- Holds the front glass on an underwater lamp and protects its edge.
- Datum: the lamp body's front face.
- Body: M36 × 1 outside thread from 1.2 to 10 mm behind the face, and a Ø38 shoulder 12 mm behind it.
- Glass: Ø34 × 4 mm, lying on the face over a 1.5 mm O-ring that must be squeezed to 1.2 mm.
- Light: leaves lenses within a Ø24 circle, 1.4 mm behind the face, and spreads.
- Room: a tunnel in the vehicle's float leaves a radius of 23 mm round the axis. The deck's top lies 17 mm below the axis, with a notch 42 mm wide that runs from the bow to 11 mm behind the face.
- Water pressure, up to 1 MPa, pushes the glass toward the body.
- The vehicle bumps into walls bow first; salt water.
- 300 a year.

Pressure already seats the glass, so the bezel only has to squeeze the O-ring and take the knocks. A threaded ring does both without small screws. It is turned, threaded and parted from 6061-T6 tube, then anodised.

The ring is Ø42 and 16 mm long, which leaves 2 mm or more in the tunnel. It dips 4 mm into the deck's notch, and ends 2 mm before the notch does. Its back end stops 3 mm short of the body's shoulder. The glass therefore meets the body's face first, and that face sets the squeeze of the O-ring.

A Ø34.9 pocket gives the glass 0.45 mm of play all round. The lip overlaps its edge by 2.5 mm and stands 3 mm in front of it, so a flat wall touches metal before glass. The Ø29 mouth is wider than the lenses and flares to Ø33, to let the beam spread.

The part in CadQuery (millimetres):

```python
"""Lamp bezel. z runs forward from the lamp body's rear face; the body's front face, the datum, is at z = 48."""

import cadquery as cq

LAMP_THREAD = 36
LAMP_FACE = 48
GLASS = (34, 4)
BEZEL_D, BEZEL_Z, BEZEL_MOUTH = 42, (39, 55), 29
BEZEL_INSIDE = [(LAMP_THREAD + 1, BEZEL_Z[0]), (LAMP_THREAD, BEZEL_Z[0] + 0.5), (LAMP_THREAD, LAMP_FACE), (LAMP_THREAD - 1.1, LAMP_FACE),
                (LAMP_THREAD - 1.1, LAMP_FACE + GLASS[1]), (BEZEL_MOUTH, LAMP_FACE + GLASS[1]), (BEZEL_MOUTH, BEZEL_Z[1] - 2), (BEZEL_MOUTH + 4, BEZEL_Z[1])]

bore = (
    cq.Workplane("XZ")
    .polyline([(0, BEZEL_Z[0])] + [(d / 2, z) for d, z in BEZEL_INSIDE] + [(0, BEZEL_Z[1])])
    .close()
    .revolve(360, (0, 0), (0, 1))
)

bezel = (
    cq.Workplane("XY", origin=(0, 0, BEZEL_Z[0]))
    .circle(BEZEL_D / 2)
    .extrude(BEZEL_Z[1] - BEZEL_Z[0])
    .faces("<Z").edges().chamfer(0.4)
    .faces(">Z").edges().chamfer(1.5)
    .cut(bore)
)

result = bezel
```
